- Covers an engine's cooling fan and leads its air onto the cylinder. One per aircraft, 150 a year.
- Datum: the crank axis at mid-engine; x along the cylinder, z up.
- Fan: 84 mm across, z = 34.5 to 53.5. The crank's M8 end reaches z = 57.5.
- Floor plate: top at z = 29.5, ending at x = 33.5. Screws, 2.9 mm, come up through it at (−50, 0) and (−17, ±47).
- A sheet cowl stands round the cylinder: outer faces at y = ±40 and x = 106, top edge at z = 41.
- A support post takes one 2.9 mm screw along y, at x = 102, z = 46; its face is at y = 45.
- A 2 mm lead leaves along the floor at x = −36, toward −y.
- Total height is limited to z = 65. Fingers must not reach the fan.

A round fan chamber runs into a square duct here, with bosses on three sides. For 150 a year I sinter it from PA12 powder and need no mould. The wall is 1.5 mm throughout.

The chamber's outer radius is 47 mm, which leaves 3.5 mm round the fan and 3 mm above it. Over the cylinder the side walls end at z = 37. They lap 4 mm over the cowl with 0.5 mm of play, so the air stays in and the cowl can move a little.

Air enters through a ring of slots, 20 to 66 mm in diameter. Its eighteen bars alone would leave gaps of up to 10 mm. These wouldn't keep fingers out: the fan turns only 4.5 mm below the roof's outer face, and so near, ISO 13857 allows slots of at most 4 mm. So four rings run across the bars, each 1.6 mm wide and evenly spaced, which leave gaps of 3.3 mm. They take 28% of the open area, so the cylinder's temperature must be measured with them in place. The crank's end stands higher than the roof's inside, so a 16 mm hole in the middle clears it. The M8 thread leaves 4 mm of that hole open all round, which keeps fingers off the fan. But they can touch the thread's own end, which turns 0.5 mm below the roof's outer face. Before the part is made, the hole needs a closed cap, 1.5 mm thick with its top at z = 62, which clears the crank's end by 3 mm. The model below doesn't have this cap yet.

Three bosses outside the chamber take the floor's screws, and one at the nose takes the post's. A slot 4 mm wide lets the lead out.

The part in build123d (millimetres):

```python
"""Shroud."""

import math
from build123d import *

RAIL_Z = 251
SHELF_Z = -14
MOUNT_H = 15
CRADLE_T, CRADLE_Z = 3, RAIL_Z + SHELF_Z + MOUNT_H
POST_AT = (45, -122)
POST_H = 97
ENGINE_AT = (0, -20, 300)
CASE_H = 28
CASE_FACE = 33.5
FAN_PLATE_T = 1.5
SHROUD_R = 47
SHROUD_TOP = 58
SHROUD_END = 108
SHROUD_WALL = 1.5
INLET_R, INLET_BARS, INLET_RINGS, INLET_BAR_W = (10, 33), 18, 4, 1.6
SHROUD_EARS, SENSOR_R = [(-50, 0), (-17, -47), (-17, 47)], 36
UP = (Align.CENTER, Align.CENTER, Align.MIN)
DOWN = (Align.CENTER, Align.CENTER, Align.MAX)


def polar(radius, count, start=0):
    return [(radius * math.cos(a := math.radians(start + 360 * k / count)), radius * math.sin(a)) for k in range(count)]


def level(points, z):
    return [(x, y, z) for x, y in points]


def seat(point, out=(0, 0, 1)):
    """The place of a screw or hole whose head looks along out."""
    return Plane(point, z_dir=out).location


def hollows(sketch):
    """The inside corners of a sketch's outline."""
    face = sketch.faces()[0]
    inside = lambda v: sum(face.is_inside((v.X + x, v.Y + y, 0)) for x, y in polar(0.2, 24, 4))
    return [v for v in sketch.vertices() if inside(v) > 13]


def holes(points, d, depth, out=(0, 0, 1)):
    with Locations(*[seat(p, out) for p in points]):
        Cylinder(d / 2, depth, align=DOWN, mode=Mode.SUBTRACT)


def block(x, y, z, mode=Mode.ADD):
    with Locations((sum(x) / 2, sum(y) / 2, sum(z) / 2)):
        Box(abs(x[1] - x[0]), abs(y[1] - y[0]), abs(z[1] - z[0]), mode=mode)


SHROUD_Z, SKIRT_Z, SHROUD_W = CASE_H + FAN_PLATE_T, 37, 42
SHROUD_SCREW = (ENGINE_AT[1] - POST_AT[1], CRADLE_Z + CRADLE_T + POST_H - 6 - ENGINE_AT[2])


def shroud_solid(inset):
    with BuildPart() as hood:
        with BuildSketch(Plane.XY.offset(SHROUD_Z - inset)) as plan:
            Circle(SHROUD_R - inset)
            with Locations((SHROUD_END / 2, 0)):
                RectangleRounded(SHROUD_END - 2 * inset, 2 * (SHROUD_W - inset), 7 - inset)
            fillet(hollows(plan), 20 + inset)
        extrude(amount=SHROUD_TOP - SHROUD_Z)
        fillet(hood.edges().group_by(Axis.Z)[-1], 5 - inset)
    return hood.part


outside, inside = shroud_solid(0), shroud_solid(SHROUD_WALL)
x, z = SHROUD_SCREW
with BuildPart() as shroud:
    add(outside)
    block((SHROUD_END, SHROUD_END + 3), (-27, 24), (37, 39.5))  # ribs across the nose
    block((SHROUD_END, SHROUD_END + 2), (10, 32), (48, 50))
    add(inside, mode=Mode.SUBTRACT)
    block((CASE_FACE, SHROUD_END + 1), (-60, 60), (0, SKIRT_Z), Mode.SUBTRACT)  # ends above the fins, lapped over the cowl
    with Locations(*level(SHROUD_EARS, SHROUD_Z)):
        Cylinder(4.2, 12, align=UP)
    holes(level(SHROUD_EARS, SHROUD_Z), 2.3, 10, (0, 0, -1))
    with Locations(seat((x, POST_AT[0], z), (0, 1, 0))):
        Cylinder(3.5, 11, align=DOWN)
    holes([(x, POST_AT[0], z)], 2.3, 10, (0, 1, 0))
    gap = (INLET_R[1] - INLET_R[0] - INLET_RINGS * INLET_BAR_W) / (INLET_RINGS + 1)  # at most 4, against fingers
    with BuildSketch(Plane.XY.offset(SHROUD_TOP)):  # the air inlet, with rings across its bars
        for k in range(INLET_RINGS + 1):  # from the outside inward
            r = INLET_R[1] - k * (gap + INLET_BAR_W)
            Circle(r)
            Circle(r - gap, mode=Mode.SUBTRACT)
        with PolarLocations(INLET_R[1] / 2, INLET_BARS):
            Rectangle(INLET_R[1] + 2, INLET_BAR_W, mode=Mode.SUBTRACT)
        Circle(INLET_R[0] - 2)
    extrude(amount=-4, mode=Mode.SUBTRACT)
    block((-SENSOR_R - 2, 2 - SENSOR_R), (-SHROUD_R, -20), (SHROUD_Z, SHROUD_Z + 4), Mode.SUBTRACT)  # for the pick-up's lead

result = shroud.part
```
